Push rods in a diesel's valve and injector drive stand in this small seat, one in each cam follower lever. The rod ends in a hardened 15.88 mm ball, presses down with up to 15 kN, and tilts as the lever swings through 13 degrees.

The lever is iron. It offers a round hole of 18.000 to 18.018 mm with a flat floor 9 mm below the lever's top face, and the ball's centre must lie 11.7 mm above that floor. Oil at 3 to 5 bar and up to 120 °C waits in a 7 mm well in the floor, up to 2.5 mm off centre, and has to reach the ball. The seat must stay put when the rod is lifted out. We use 72,000 a year.

The ball slides under load, so the cup needs a hard skin on a tough body: 16MnCr5, case hardened. At this volume the blank is cold formed from wire, which suits an open cup with no undercut, then drilled, hardened and ground.

The cup's radius is 7.97 mm, 0.03 mm more than the ball's, so the load spreads widely. Its mouth is 15 mm across and lies below the ball's centre, which lets the rod tilt and lift out. About 3.7 mm of steel remains under the cup.

An oil hole of 1.8 mm runs through the middle and stays inside the off-centre well. A 3.4 mm cone around it keeps the ball on the ground surface.

Outside, 18.04 mm gives a press fit, and a chamfer at the foot leads it in. The base bears on the floor around the well: 15 kN / 190 mm² = 79 MPa.

The part in FreeCAD (millimetres):

```python
"""Socket."""

import math

import FreeCAD as App
import Part
from FreeCAD import Vector

SOCKET_PRESS = 0.04
CHAMFER = 0.5
SOCKET_D, SOCKET_H, CUP_R, CUP_MOUTH, CUP_HOLE = 18, 9, 7.97, 15, 1.8
RELIEF_D, RELIEF_ANGLE = 3.4, 120  # round the oil hole, so that the ball bears only where the cup is ground
CUP_Z = SOCKET_H + math.sqrt(CUP_R**2 - (CUP_MOUTH / 2) ** 2)
RELIEF_Z = CUP_Z - math.sqrt(CUP_R**2 - (RELIEF_D / 2) ** 2)
RELIEF_H = RELIEF_D / 2 / math.tan(math.radians(RELIEF_ANGLE / 2))

socket = Part.makeCylinder((SOCKET_D + SOCKET_PRESS) / 2, SOCKET_H)
top = [e for e in socket.Edges if e.CenterOfMass.z > SOCKET_H - 0.01]
socket = socket.makeFillet(CHAMFER, top)
bottom = [e for e in socket.Edges if e.CenterOfMass.z < 0.01]
socket = socket.makeChamfer(CHAMFER, bottom)

cup = Part.makeSphere(CUP_R, Vector(0, 0, CUP_Z))
relief = Part.makeCone(RELIEF_D / 2, 0, RELIEF_H, Vector(0, 0, RELIEF_Z), Vector(0, 0, -1))
hole = Part.makeCylinder(CUP_HOLE / 2, SOCKET_H, Vector(0, 0, RELIEF_Z), Vector(0, 0, -1))
socket = socket.cut(cup).cut(hole.fuse(relief)).removeSplitter()

result = socket
Part.show(result)
```
